- Closes the rear of an instrument column that houses a 150 W supply, motor drivers and the mains inlet. It comes off for service.
- Datum: mid-plane, base's top (z 0), own outer face (y 0, forward negative).
- Side covers: inner walls at x ±153.5. Their rear flanges lie against this cover, with M4 threads at x ±143, z 40, 305, 570.
- Top cover: inner face at z 641.5, inner corner radius 23.5; M4 screws come down at x ±70, 13 mm forward of the outer face, and need threads here.
- Mains inlet: face 50 x 58 mm, centred at z 45, held by its own bracket; it must stay when this cover is removed.
- Air should enter low and leave high. No finger may get in.
- An earth wire ends on an M4 stud at x 80, z 35.
- 200 pieces yearly.

The cover must come away without touching the mains, so the inlet only looks through a 53 x 61 mm window, 1.5 mm clear all round. Six M4 screws hold the sheet to the side covers.

DC01 steel, 1.52 mm, laser-cut, folded once and powder coated. The earth stud is pressed into a 4 mm hole. Powder insulates, so the coat must be masked off its thread and off a 12 mm circle around it on the inside, where the earth wire needs bare steel. The sheet is 306 mm wide, half a millimetre short of each side wall, and its upper corners are rounded to follow the top cover. The one bend is a 22 mm flange at the top, 170 mm wide, with two clinch nuts for the top cover's screws. It also stiffens the upper edge. The sheet beside it is cut back so that the bend runs free.

Two fields of 24 slots, 340 mm apart in height, let warm air rise through the column. Each slot is 40 x 4 mm, too narrow for a finger, and a field opens about 3,800 mm². Whether that cools enough has to be measured.

The model, in build123d:

```python
"""Back panel."""

from typing import NamedTuple
from build123d import *

UP, DOWN, RIGHT, LEFT, AFT, FORE = (0, 0, 1), (0, 0, -1), (1, 0, 0), (-1, 0, 0), (0, 1, 0), (0, -1, 0)
CUT = Mode.SUBTRACT
CLEARANCE = {3: 3.4, 4: 4.5, 5: 5.5, 6: 6.6}
COUNTERBORE = {3: 6.5, 4: 7.8, 5: 9.5, 6: 11}
WASHER = {4: (9, 4.3, 0.8), 5: (10, 5.3, 1)}
FOOT_H = 17
BASE_T = 18
DECK = FOOT_H + BASE_T
SHEET, BEND_R, FLANGE, GAP = 1.52, 1.6, 22, 0.5
SIDE_X = 155
BACK = 171
TOP = 678
TOP_R = 25
BACK_IN, TOP_IN, SIDE_IN = BACK - SHEET, TOP - SHEET, SIDE_X - SHEET
FRONT_X = 98
FRONT_PLAY = 0.25
LEDGE_X = 85
FIXING_X = 143
SLOT_Z = (183, 480)
CLINCH_HOLE = 5.4
FACE = -179
SEAM = -143
WALL = 3
BRACE_SCREW_Z = 617
WINDOW_Z = 545.5
SCREEN = (244, 160, 20)
SCREEN_BOSS = 8
VENT, VENT_PITCH, VENT_Z = (40, 4), (50, 10), (230, 570)
HEAD_Y = -63
WELL = 9
STATION = 135
STATIONS = [STATION * (k - 1.5) for k in range(4)]
COLUMNS = [STATIONS[2] + WELL * k for k in range(1, 12)]
TRAY_Z = 78
PEDESTAL_H = 30
PEDESTAL_SEAT = 13
TRAY_RAIL_Y = 33
TRAY_BLOCK_X = 38
BAR_L = 480
BAR_Y = -11
TRAY_SENSORS = [(-64, 15), (-72, -1), (-88, 7)]
CODES = [(0, 1), (0, 2), (1, 2), (0,)]
COLUMN_CODE = (2,)
FLAGS = [(x, TRAY_SENSORS[k]) for x, code in zip(STATIONS + COLUMNS, CODES + [COLUMN_CODE] * len(COLUMNS)) for k in code]
BLOCK_Z = 237
BLOCK_H = 53
SEAL_PLATE_H = 16
SEAL_Z = BLOCK_Z + BLOCK_H
FLOOR_Z = SEAL_Z + SEAL_PLATE_H
BLOW_OUT = 2
EJECT = 13
SLAT_Z = FLOOR_Z + BLOW_OUT + EJECT
SLAT_T = 1.9
PISTON_PLATE, PISTON_PLATE_Z = (110, 76, 10), SLAT_Z + SLAT_T
HEAD_SCREWS = [(x * WELL, HEAD_Y + y * WELL) for x in (-5, 0, 5) for y in (-3, 3)]
PLATE = 12
FRAME_TOP = SLOT_Z[1]
UPRIGHT_T = 15
UPRIGHT_Z = 150
LIP = 1.5
ARM_X = 63
ARM_Z = FLOOR_Z + PLATE
ARM_TOP = 435
FLOOR_Y = (-110, -8)
SADDLE_Y = 58
LIFT_RAIL_X = 38
LIFT_RAIL_Z = 315
LIFT_BLOCK_Z = (330, 405)
SCREW_Y = 34
BRACKET_Z = 352
DRIVE_T = 15
DRIVE_X = 38
DRIVE_LEG = 11
MOTOR_Z = 558
BEARING_Z = FRAME_TOP + DRIVE_T
BEARING_HOLES = 29.7
MOTOR_HOLES = 47.14
MOTOR_FLANGE = 5
RAM_Z, RAM_H, RAM_FOOT, RAM_Y = PISTON_PLATE_Z + PISTON_PLATE[2], 63, 10, (-81, -29)
RAM_SCREW_X = 36
PUMP_RAIL_Z = 375
PUMP_BLOCK_Z = 364
HANGER_T = 10
BRIDGE_TOP = ARM_TOP + PLATE
BOARD = (130, 100, 1.6)
BOARD_Z = 390
BOARD_HOLES = (120, 90)
STANDOFF = 10
INLET_Z = 80
INLET_T = 1.9
INLET_Y = BACK_IN - GAP
EARTH_M = 4
EARTHS = [  # the sheet, its thickness, the head of its stud, and the way the wire leaves
    ("Inlet bracket-1", INLET_T, Vector(-40, INLET_Y, 70), UP), ("Inlet bracket-1", INLET_T, Vector(40, INLET_Y, 70), UP),
    ("Left panel-1", SHEET, Vector(-FIXING_X, BACK_IN, 130), RIGHT), ("Right panel-1", SHEET, Vector(FIXING_X, BACK_IN, 130), LEFT),
    ("Back panel-1", SHEET, Vector(80, BACK, 70), UP)]
POST_X = 34
POST_Y = -45
POST_Z = 515


class Guide(NamedTuple):
    """A miniature profile rail and its block."""
    rail_w: float
    rail_h: float
    height: float
    width: float
    length: float
    lift: float
    holes: tuple


class Nut(NamedTuple):
    """A flanged nut on a lead or ball screw."""
    d: float
    lead: float
    body: float
    length: float
    flange: float
    flange_t: float
    holes: float
    m: int


class Bolts(NamedTuple):
    """Like screws of one joint: their heads bear at the seats and point along way; the thread begins after the grip."""
    m: int
    length: float
    grip: float
    way: tuple
    seats: list
    standard: str = "ISO4762"


def corners(a, b, u=0, v=0):
    return [(u + i * a / 2, v + j * b / 2) for i in (-1, 1) for j in (-1, 1)]


def row(count, step, middle=0):
    return [middle + step * (k - (count - 1) / 2) for k in range(count)]


def level(spots, z):
    return [(x, y, z) for x, y in spots]


def both(x):
    return -x, x


MGN12C, MGN15H = Guide(12, 8, 13, 27, 34.7, 3, (15, 20)), Guide(15, 10, 16, 32, 58.8, 4, (25, 25))
PUMP_NUT = Nut(10, 2, 16, 20, 32, 5, 17, 3)
TRAY_HOLES, LIFT_HOLES, PUMP_HOLES = (0, *both(75), *both(175), *both(250)), row(7, 40), row(3, 40)
LIFT_RAIL_Y, HANGER_Y = SADDLE_Y + PLATE + MGN15H.height, RAM_Y[1] + MGN15H.height
UPRIGHT_Y = LIFT_RAIL_Y - LIP
BAY_Y, FRAME_X = UPRIGHT_Y + UPRIGHT_T, FRONT_X + PLATE
SUPPLY_Y, SUPPLY_HOLES = BAY_Y + INLET_T, (UPRIGHT_Z + 35, UPRIGHT_Z + 113)
TRAY_BLOCKS = [(x, HEAD_Y + y) for y in both(TRAY_RAIL_Y) for x in both(TRAY_BLOCK_X)]
LIFT_BLOCKS = [(x, z) for x in both(LIFT_RAIL_X) for z in LIFT_BLOCK_Z]
BOLTS = {  # the instrument's screws, placed from its mid-plane, the column's front (y 0) and the bench (z 0); BACK_AT is this cover's datum there
    "Frame screw": Bolts(6, 25, 11.5, DOWN, [(x, y, DECK - 11.5) for x in both(FRONT_X + PLATE / 2) for y in (14, 80, 146)]),
    "Pedestal screw": Bolts(5, 25, PEDESTAL_SEAT + WASHER[5][2], UP, level(corners(256, 44, 0, HEAD_Y), DECK + PEDESTAL_SEAT + WASHER[5][2])),
    "Upright screw L": Bolts(6, 25, PLATE, LEFT, [(-FRAME_X, UPRIGHT_Y + UPRIGHT_T / 2, z) for z in row(4, 90, 305)]),
    "Upright screw R": Bolts(6, 25, PLATE, RIGHT, [(FRAME_X, UPRIGHT_Y + UPRIGHT_T / 2, z) for z in row(4, 90, 305)]),
    "Drive plate screw": Bolts(6, 25, DRIVE_T, UP, [(x, y, BEARING_Z) for x in both(FRONT_X + PLATE / 2) for y in (SCREW_Y, 70)]),
    "Drive screw": Bolts(5, 20, 9.5, DOWN, level(corners(2 * DRIVE_X - DRIVE_LEG, 30, 0, SCREW_Y), BEARING_Z - 9.5)),
    "Bearing screw": Bolts(4, 20, 10, UP, level(corners(BEARING_HOLES, BEARING_HOLES, 0, SCREW_Y), BEARING_Z + 10)),
    "Lift motor screw": Bolts(4, 12, MOTOR_FLANGE, UP, level(corners(MOTOR_HOLES, MOTOR_HOLES, 0, SCREW_Y), MOTOR_Z + MOTOR_FLANGE)),
    "Lift rail screw": Bolts(3, 12, 5.5, FORE, [(x, LIFT_RAIL_Y - 5.5, LIFT_RAIL_Z + z) for x in both(LIFT_RAIL_X) for z in LIFT_HOLES]),
    "Lift block screw": Bolts(3, 12, 8.5, FORE, [(x, SADDLE_Y + 3.5, z) for at in LIFT_BLOCKS for x, z in corners(*MGN15H.holes, *at)]),
    "Bracket screw": Bolts(5, 16, 6.5, AFT, [(x, SADDLE_Y + 6.5, z) for x, z in corners(30, 18, 0, BRACKET_Z + 24)]),
    "Arm screw": Bolts(5, 16, 6.5, AFT, [(x, SADDLE_Y + 6.5, z) for x in both(ARM_X) for z in row(3, 48, (ARM_Z + ARM_TOP) / 2)]),
    "Floor screw": Bolts(5, 16, 6.5, DOWN, level(corners(2 * ARM_X, 64, 0, HEAD_Y), ARM_Z - 6.5)),
    "Bridge screw": Bolts(5, 20, PLATE, UP, level(corners(2 * ARM_X, 64, 0, HEAD_Y), BRIDGE_TOP)),
    "Hanger screw": Bolts(5, 20, PLATE, UP, [(x, HANGER_Y + HANGER_T / 2, BRIDGE_TOP) for x in both(25)]),
    "Pump rail screw": Bolts(3, 12, 5.5, FORE, [(0, HANGER_Y - 5.5, PUMP_RAIL_Z + z) for z in PUMP_HOLES]),
    "Pump block screw": Bolts(3, 20, 16.5, FORE, [(x, RAM_Y[1] - 16.5, z) for x, z in corners(*MGN15H.holes, 0, PUMP_BLOCK_Z)]),
    "Pump nut screw": Bolts(3, 12, PUMP_NUT.flange_t, UP, level(corners(PUMP_NUT.holes, PUMP_NUT.holes, 0, HEAD_Y), RAM_Z + RAM_H + PUMP_NUT.flange_t)),
    "Pump motor screw": Bolts(4, 12, MOTOR_FLANGE, UP, level(corners(MOTOR_HOLES, MOTOR_HOLES, 0, HEAD_Y), BRIDGE_TOP + MOTOR_FLANGE)),
    "Slat screw": Bolts(3, 8, SLAT_T, DOWN, level(HEAD_SCREWS, SLAT_Z)),
    "Head screw": Bolts(3, 16, 9, UP, level(HEAD_SCREWS, SEAL_Z + 9)),
    "Tray rail screw": Bolts(3, 8, 3.5, DOWN, [(x, HEAD_Y + y, TRAY_Z - 3.5) for y in both(TRAY_RAIL_Y) for x in TRAY_HOLES]),
    "Tray block screw": Bolts(3, 20, 17, DOWN, [(x, y, DECK + PEDESTAL_H - 17) for at in TRAY_BLOCKS for x, y in corners(*MGN12C.holes, *at)]),
    "Bar screw": Bolts(3, 12, 8, DOWN, [(x, HEAD_Y + BAR_Y, TRAY_Z - 8) for x in (*both(BAR_L / 2 - 8), *both(BAR_L / 2 - 25))]),
    "Flag screw": Bolts(3, 5, 0, DOWN, [(at + x, HEAD_Y + y, TRAY_Z) for at, (x, y) in FLAGS]),
    "Supply screw": Bolts(3, 5, INLET_T, FORE, [(0, BAY_Y, z) for z in SUPPLY_HOLES]),
    "Supply plate screw": Bolts(4, 8, INLET_T, AFT, [(x, SUPPLY_Y, z) for x in both(55) for z in SUPPLY_HOLES], "ISO7380"),
    "Board screw": Bolts(3, 8, BOARD[2], AFT, [(x, BAY_Y + STANDOFF + BOARD[2], z) for x, z in corners(*BOARD_HOLES, 0, BOARD_Z)]),
    "Inlet screw": Bolts(3, 10, 2 + INLET_T, AFT, [(x, INLET_Y + 2, INLET_Z) for x in both(20)], "ISO7380"),
    "Inlet bracket screw": Bolts(4, 8, INLET_T, UP, [(x, INLET_Y - 18, DECK + INLET_T) for x in both(52)], "ISO7380"),
    "Front screw L": Bolts(4, 16, PLATE + FRONT_PLAY, LEFT, [(-FRAME_X, 14, z) for z in row(3, 165, 275)]),
    "Front screw R": Bolts(4, 16, PLATE + FRONT_PLAY, RIGHT, [(FRAME_X, 14, z) for z in row(3, 165, 275)]),
    "Side screw": Bolts(4, 16, 11.5, DOWN, [(x, y, DECK - 11.5) for x in both(FIXING_X) for y in (58, 122)]),
    "Hood screw": Bolts(4, 8, SHEET, FORE, [(x, FLOOR_Y[0], (ARM_Z + ARM_TOP) / 2) for x in both(ARM_X)], "ISO7380"),
    "Ram screw": Bolts(4, 20, RAM_FOOT + WASHER[4][2], UP, [(x, HEAD_Y, RAM_Z + RAM_FOOT + WASHER[4][2]) for x in both(RAM_SCREW_X)]),
    "Clamp screw": Bolts(4, 16, 7.5, DOWN, level(corners(155, 32, 0, HEAD_Y), FLOOR_Z - 7.5)),
    "Mast screw": Bolts(4, 8, SHEET, UP, [(POST_X + u, POST_Y, BRIDGE_TOP + SHEET) for u in (12, 22)], "ISO7380"),
    "Post screw": Bolts(4, 8, SHEET, FORE, [(-POST_X - u, -SHEET, POST_Z) for u in (12, 22)], "ISO7380"),
    "Screen screw": Bolts(4, 8, 2, AFT, [(x, FACE + WALL + SCREEN_BOSS + 2, z) for x, z in corners(200, SCREEN[1] + 16, 0, WINDOW_Z)], "ISO7380"),
    "Bezel screw": Bolts(4, 8, SHEET, AFT, [(x, SEAM + SHEET, 480) for x in both(FIXING_X)], "ISO7380"),
    "Brow screw": Bolts(4, 8, 2 * SHEET, AFT, [(x, SEAM + 2 * SHEET, BRACE_SCREW_Z) for x in both(FIXING_X)], "ISO7380"),
    "Brace screw": Bolts(4, 8, SHEET, AFT, [(x, SHEET, BRACE_SCREW_Z) for x in both(70)], "ISO7380"),
    "Back screw": Bolts(4, 8, SHEET, AFT, [(x, BACK, z) for x in both(FIXING_X) for z in row(3, 265, 340)], "ISO7380"),
    "Top screw": Bolts(4, 8, SHEET, UP, [(x, y, TOP) for y in (13, BACK - 13) for x in both(70)], "ISO7380"),
}
BACK_AT = Vector(0, BACK, DECK)


def facing(spot, way):
    """A place whose z points along way."""
    return Location(Plane(spot, x_dir=AFT if Vector(way).X else RIGHT, z_dir=way))


def disc(d, z0, z1, mode=Mode.ADD):
    with Locations((0, 0, (z0 + z1) / 2)):
        Cylinder(d / 2, z1 - z0, mode=mode)


def folded(plane, span, *skin, t=SHEET, r=BEND_R):
    """Bent sheet whose outer skin runs anticlockwise through the points, over a span along the plane's normal."""
    with BuildSketch(plane.offset(span[0])) as section:
        with BuildLine():
            Polyline(*skin)
            offset(amount=t, side=Side.LEFT)
        make_face()
        for corner in skin[1:-1]:
            for nearest, radius in ((1, r), (0, r + t)):
                fillet(section.vertices().sort_by_distance(corner)[nearest], radius)
    extrude(section.sketch, span[1] - span[0], dir=plane.z_dir)


def drill(spots, way, d, depth):
    """Holes that open toward way."""
    with Locations(*[facing(spot, way) for spot in spots]):
        disc(d, -depth, 0, CUT)


def seats(name, at=Vector(), deeper=0):
    return [Vector(seat) - at - Vector(BOLTS[name].way) * deeper for seat in BOLTS[name].seats]


def clearance_holes(at, *names, sunk=0):
    for name in names:
        bolts = BOLTS[name]
        drill(seats(name, at), bolts.way, CLEARANCE[bolts.m], bolts.grip)
        if sunk:
            drill(seats(name, at, -sunk), bolts.way, COUNTERBORE[bolts.m], sunk)


def clinch_holes(at, *names):
    for name in names:
        drill(seats(name, at, BOLTS[name].grip), BOLTS[name].way, CLINCH_HOLE, SHEET)


def earth_holes(at, name):
    for sheet, t, head, _ in EARTHS:
        if sheet == name:
            drill([head - at], AFT, EARTH_M, t)


height, cheek = TOP_IN - DECK, SIDE_IN - GAP
with BuildPart() as panel:
    with BuildSketch(Plane.XZ) as outline:
        Polygon((-cheek, GAP), (cheek, GAP), (cheek, height - GAP), (-cheek, height - GAP), align=None)
        fillet(outline.vertices().group_by(Axis.Y)[-1], TOP_R - SHEET - GAP)
        with Locations((0, height)):
            Rectangle(2 * LEDGE_X + 4, 12, mode=CUT)
        with Locations(*[(0, z - DECK) for z in VENT_Z]), GridLocations(*VENT_PITCH, 4, 6):
            SlotOverall(*VENT, mode=CUT)
        with Locations((0, INLET_Z - DECK)):
            RectangleRounded(53, 61, 3, mode=CUT)
    extrude(amount=SHEET)
    folded(Plane.YZ, both(LEDGE_X), (0, height - FLANGE), (0, height), (-FLANGE, height))
    clearance_holes(BACK_AT, "Back screw")
    clinch_holes(BACK_AT, "Top screw")
    earth_holes(BACK_AT, "Back panel-1")

result = panel.part
```
